In a robot's forearm, three shafts run one inside another to the wrist. This is the middle one, which drives the wrist's bend. Datum: its rear end.

- Rear: belt pulley, bore 15, from 1 to 21, with an M4 set screw at 5.5.
- Bearing 15 × 21 × 4 from 33 to 37, pushed on from the rear.
- Bearing 15 × 35 × 11 from 510 to 521, pushed on from the front.
- Mitre gear, bore 15, from 521, with an M4 set screw at 534.75. The part ends at 546.
- Both bearings need a stop on their inner side.
- Inside: an 8 mm shaft in three bronze bushes, 10 outside, the outer two at the ends.
- Outside: another shaft with a 20 bore, from 23 to 486. Its rear end is bored to 21 as far as 38, for the small bearing.
- 1 N·m at peak, up to 3,000 rpm.
- 20 a year.

It has to be slim, straight and hollow, so I start from drawn C45 tube, turn it, grind the seats at both ends and mill the flats last.

The seats are 15 mm and the bore 10 mm, as bearings and bushes ask. Between 37 and 500 mm the tube is 17 mm across. The 1 mm shoulder at 37 stops the small bearing without a ring or spacer, and 1.5 mm remains all round inside the outer shaft.

The bearing at 510 needs a higher stop. The corner of the 15 × 35 × 11 bearing may be rounded by up to 1 mm, so its flat face may miss a 1 mm shoulder altogether; handbooks ask for about 19 mm across. So a collar 20 mm across runs from 500 to 510, where the outer shaft has already ended. It stands 2.5 mm above the seat, which leaves at least 1.5 mm for the flat face. For its sake the drawn tube has to start a little over 20 mm across.

Torque is no problem: 1,000 / 532 mm³ = 1.9 MPa at the 15 mm ends. Speed matters more. Between bearings 480 mm apart, (π² / L²) × √(EI / m), with the inner shaft's weight included, gives about 9,000 rpm, three times the running speed.

Two flats, 0.4 mm deep and 8 mm long, lie under the set screws, so that burrs don't jam pulley or gear. Both ends have 0.5 mm chamfers to lead the bearings on.

The model, in CadQuery:

```python
"""J5 tube, the middle shaft. Z runs forward along it; the rear end, the brief's datum, is at Z = -197."""

import cadquery as cq

LEAD = 0.5
SERVO_REACH = 30
J4_GEAR_OUTPUT = (82, 38)
J4_GEAR_HUB = (62, 0, 24)
PILOT = 3
FOREARM_L = 600
FORE_FRONT = 265
J5_MOTOR = -206  # flange face
J4_TUBE = (25, 20, -174, FORE_FRONT + J4_GEAR_HUB[2])
J5_TUBE = (15, 10, -197, 349)
NEST_DEEP = 14
FLAT = 0.4
FLAT_L = 8
ELBOW_PULLEY_LENGTH = 20
WRIST_PULLEY_PITCH, WRIST_PULLEY_TEETH = 3, 32
PULLEY_SET = 4.5
ADAPTER_T = 10
WRIST_REAR = FORE_FRONT + J4_GEAR_OUTPUT[1] - PILOT + ADAPTER_T - FOREARM_L
J5_SHOULDERS = (J4_TUBE[2] + NEST_DEEP, FOREARM_L + WRIST_REAR + PILOT)
J5_COLLAR = (20, J5_TUBE[1], J5_SHOULDERS[1] - 10, J5_SHOULDERS[1])  # outside, bore, rear end, front end; stops the front bearing inside its rounded corner
J5_BELT, BELT_SLACK = 576, 1.5  # a roller takes up the slack
J5_APEX = (WRIST_PULLEY_TEETH * WRIST_PULLEY_PITCH + BELT_SLACK - J5_BELT) / 2
MITRE_SET = 23
BELT_X = J5_MOTOR + SERVO_REACH - ELBOW_PULLEY_LENGTH
J5_FLATS = [BELT_X + PULLEY_SET, FOREARM_L + J5_APEX - MITRE_SET]


def turned(profile):
    """A profile of (diameter, z), revolved about Z."""
    points = [(d / 2, z) for d, z in profile]
    return cq.Workplane("XZ").polyline(points).close().revolve(360, (0, 0, 0), (0, 1, 0))


def flats(d, *spots):
    """Flats along a shaft, on which set screws bear."""
    return cq.Workplane("XZ").pushPoints([(FLAT - d, z) for z in spots]).rect(d, FLAT_L).extrude(d, both=True)


def shouldered(tube, shoulders):
    d, bore, rear, front = tube
    outside = [(d - 2 * LEAD, rear), (d, rear + LEAD), (d, shoulders[0]), (d + 2, shoulders[0]), (d + 2, shoulders[1]), (d, shoulders[1]), (d, front - LEAD), (d - 2 * LEAD, front)]
    return turned([(bore, rear), *outside, (bore, front)])


d, bore, rear, front = J5_COLLAR
collar = cq.Workplane("XY", origin=(0, 0, rear)).circle(d / 2).circle(bore / 2).extrude(front - rear)

result = shouldered(J5_TUBE, J5_SHOULDERS).union(collar).cut(flats(J5_TUBE[0], *J5_FLATS))
```
